- Last spur gear of a valve actuator; it turns the worm. One per actuator, 3,000 a year.
- Pinion: 12 teeth, module 0.8, 20°, profile shift +0.4, hardened, 30.4 mm from the worm's axis.
- Worm shaft: 11.97 mm. Measured from the plane where this part may begin, a 3 mm cross hole lies at 13.5 mm.
- Cover: its inner face is 11.4 mm from that plane. Beyond it, a hole at least 19.4 mm wide surrounds the shaft, up to a lip seal at 19.4 mm.
- Torque: 235 N m / (28 × 0.35) = 24 N m if the valve jams, with 35% assumed for the worm.
- The cover goes on last, so the shaft is open from the side until then.
- The hobber feeds only along the axis of a blank.
- Slow running, in grease.

With 30.4 mm between the axes, the gear gets 2 × 30.4 / 0.8 − 12 = 64 teeth. A profile shift of −0.4 matches the pinion's +0.4.

In a jam the teeth carry 24 N m / 25.6 mm = 940 N. I make them 10 mm wide, which nearly fills the 11.4 mm before the cover.

There is no room left beside the teeth for a pin, so an 18 mm hub, 7 mm long, reaches into the cover's hole. A 3 mm spring pin crosses it, 13.5 mm from the gear's back. A pin 16 mm long stays inside the hub and cannot scrape the cover. It carries 2 × 24 N m / 12 mm = 4 kN over its two shear planes, against 6.3 kN for a heavy-duty pin.

The hub is far smaller than the tooth roots, so the hob passes freely along the axis. Case-hardened 16MnCr5 matches the hard pinion, and the 12 mm bore is ground after hardening so that the gear runs true.

The part in FreeCAD (millimetres):

```python
"""Drive gear."""

from math import acos, cos, degrees, pi, radians, sin, tan

import FreeCAD as App
import Part
from FreeCAD import Vector


def polar(r, angle):
    return Vector(r * cos(radians(angle)), r * sin(radians(angle)), 0)


MODULE = 0.8
DRIVE_GEAR = 64
SHIFT = 0.4
BACKLASH = 0.06
DRIVE_T = 10
DRIVE_HUB_D = 18
DRIVE_HUB_L = 7
CROSS_PIN_D = 3
FIRST_Y = -57.9
GEAR_STEP = 5.2
DRIVE_Y = FIRST_Y - 2 * GEAR_STEP
CROSS_PIN_Y = DRIVE_Y - DRIVE_T - DRIVE_HUB_L / 2
JOURNAL_D = 12


def gear_outline(module, teeth, shift=0, backlash=BACKLASH, phase=0):
    """Involute teeth of 20 degrees; a tooth stands on +x, or a gap at phase 0.5."""
    pitch, angle, step = module * teeth / 2, radians(20), 360 / teeth
    base, tip, root = pitch * cos(angle), pitch + module * (1 + shift), pitch - module * (1.25 - shift)
    thick = module * (pi / 2 + 2 * shift * tan(angle)) - backlash
    low = max(base, root)
    flank = [(r, degrees(thick / 2 / pitch + tan(angle) - angle - tan(acos(base / r)) + acos(base / r))) for r in (low, (low + tip) / 2, tip)]
    foot, land = flank[0][1], flank[2][1]
    edges = []
    for k in range(teeth):
        at = (k + phase) * step
        if root < base:
            edges.append(Part.LineSegment(polar(root, at - foot), polar(base, at - foot)).toShape())
        edges.append(Part.Arc(*[polar(r, at - half) for r, half in flank]).toShape())
        edges.append(Part.LineSegment(polar(tip, at - land), polar(tip, at + land)).toShape())
        edges.append(Part.Arc(*[polar(r, at + half) for r, half in reversed(flank)]).toShape())
        if root < base:
            edges.append(Part.LineSegment(polar(base, at + foot), polar(root, at + foot)).toShape())
        edges.append(Part.LineSegment(polar(root, at + foot), polar(root, at + step - foot)).toShape())
    return Part.Face(Part.Wire(edges))


gear = gear_outline(MODULE, DRIVE_GEAR, -SHIFT, phase=0.5).extrude(Vector(0, 0, DRIVE_T))
hub = Part.makeCylinder(DRIVE_HUB_D / 2, DRIVE_HUB_L, Vector(0, 0, DRIVE_T))
gear = gear.fuse(hub).removeSplitter()

bore = Part.makeCylinder(JOURNAL_D / 2, DRIVE_T + DRIVE_HUB_L)
cross_pin = Part.makeCylinder(
    CROSS_PIN_D / 2,
    2 * DRIVE_HUB_D,
    Vector(-DRIVE_HUB_D, 0, DRIVE_Y - CROSS_PIN_Y),
    Vector(1, 0, 0),
)

result = gear.cut(bore).cut(cross_pin)
Part.show(result)
```
